- Lets a single 0.5 mL tube be spun in a centrifuge position made for 1.5 mL microtubes.
- The position: a round hole of 11.1 mm, 32.5 mm from the rotor's axis, leaning outward and down at 45 degrees, with a flat seat Ø13.6 around its mouth, whose edge is chamfered to 12.1 mm. Datum is that seat; a standard microtube has a 10.8 mm body and a 13 mm rim.
- Depth free below the seat: 41 mm.
- The 0.5 mL tube needs the standard 8.1 mm hole and hangs by its own rim.
- At 10,000 rpm the full tube, about 1.1 g at 45 mm radius, pulls outward with 54 N.
- Put in and taken out by hand, loose; washed, touched by ethanol.
- Twelve per centrifuge, 120,000 a year.

At 120,000 a year and with no precision beyond the tube's own standard, this is a plain polypropylene moulding, which also bears ethanol and detergent. Outside it copies a microtube: a 10.8 mm body under a 13 mm rim, 1.2 mm thick, that hangs on the seat. The bore is the standard 8.1 mm, so the wall is 1.35 mm at the top.

The sleeve weighs about 0.7 g at 38 mm radius and adds 29 N to the tube's 54 N. Of these 83 N, 59 N acts along the hole. The rim bears on about 18 mm² outside the 12.1 mm chamfer, so the pressure is about 3.3 MPa.

The sleeve is 19 mm long and open below; the tube's tip may stand out. Toward the open end the outside narrows and the bore widens, by 0.55 degrees a side, so both leave one half of the mould and the parting line lies on top of the rim. A 0.5 mm lead-in guides the tube.

The model, in build123d:

```python
"""Large adapter."""

import math
from functools import cache
from build123d import *

LEAD_IN = 0.5
ADAPTER_D, ADAPTER_L, RIM_D, RIM_T = 10.8, 19, 13, 1.2
HALF_ML_HOLE = 8.1


def tan(degrees):
    return math.tan(math.radians(degrees))


def turned(*corners):
    """A solid of revolution about z through (radius, z) corners; a third number rounds that corner."""
    with BuildPart() as solid:
        with BuildSketch(Plane.XZ) as profile:
            Polygon(*[c[:2] for c in corners], align=None)
            for r, z, radius in (c for c in corners if len(c) == 3):
                fillet(profile.vertices().sort_by_distance((r, z))[0], radius)
        revolve(axis=Axis.Z)
    return solid.part


def adapter(bore, *tip):
    """A sleeve that hangs by its rim in the rotor like a microtube; tip runs from the outside round to the bore."""
    return turned((bore / 2, RIM_T - LEAD_IN), (bore / 2 + LEAD_IN, RIM_T), (RIM_D / 2, RIM_T), (RIM_D / 2, 0), (ADAPTER_D / 2, 0), *tip)


@cache
def make_large_adapter():
    """For a 0.5 mL tube."""
    draft = ADAPTER_L * tan(0.55)
    return adapter(HALF_ML_HOLE, (ADAPTER_D / 2 - draft, -ADAPTER_L), (HALF_ML_HOLE / 2 + draft, -ADAPTER_L))


result = make_large_adapter()
```
